An installer wiring a network jack needs the colour order in view between the two rows of wire slots, and it must still be there when a wire is redone years later.
- It goes on a flat plastic (PC) floor, 8.6 mm high between the rows and about 16.6 mm wide.
- Openings in that floor must stay uncovered: two at the middle of the width, starting 4.2 mm above and below the centre, and one at each side, starting 6.1 mm from the centre.
- Clips on the cover come down to 0.7 mm above the floor.
- Wires and fingers rub over it; indoors, up to 60 °C.
- 1,000,000 a year, put on during assembly.

Only 0.7 mm is free under the clips, so a film does the job: clear PET, 0.1 thick, with adhesive on the back. PET stands the rubbing and the 60 °C, but ink on its face would wear away. So the colour order is printed in reverse on the underside, where wires and fingers can't reach it, with white ink behind it and the adhesive last. The model shows the film alone: before the label is made, the printer needs a drawing of which colour stands at which wire slot, matched to the jack's wiring.

The size comes from the openings in the floor. At 10 wide, the label ends 5 from the centre, 1.1 short of the side openings. At 7 high, it ends 3.5 from the centre, 0.7 short of the middle ones. That margin lets it be placed slightly off without covering any of them.

It is cut on a steel-rule die. The corners are rounded to 0.8, since a sharp corner is where a film starts to lift when wires drag across it.

The model, in CadQuery:

```python
"""Label."""

import cadquery as cq

LABEL_W, LABEL_H, LABEL_T, LABEL_R = 10, 7, 0.1, 0.8  # wiring label, clear, with the colour order printed in reverse on its underside

result = (
    cq.Workplane("XY")
    .rect(LABEL_W, LABEL_H)
    .extrude(LABEL_T)
    .edges("|Z")
    .fillet(LABEL_R)
)
```
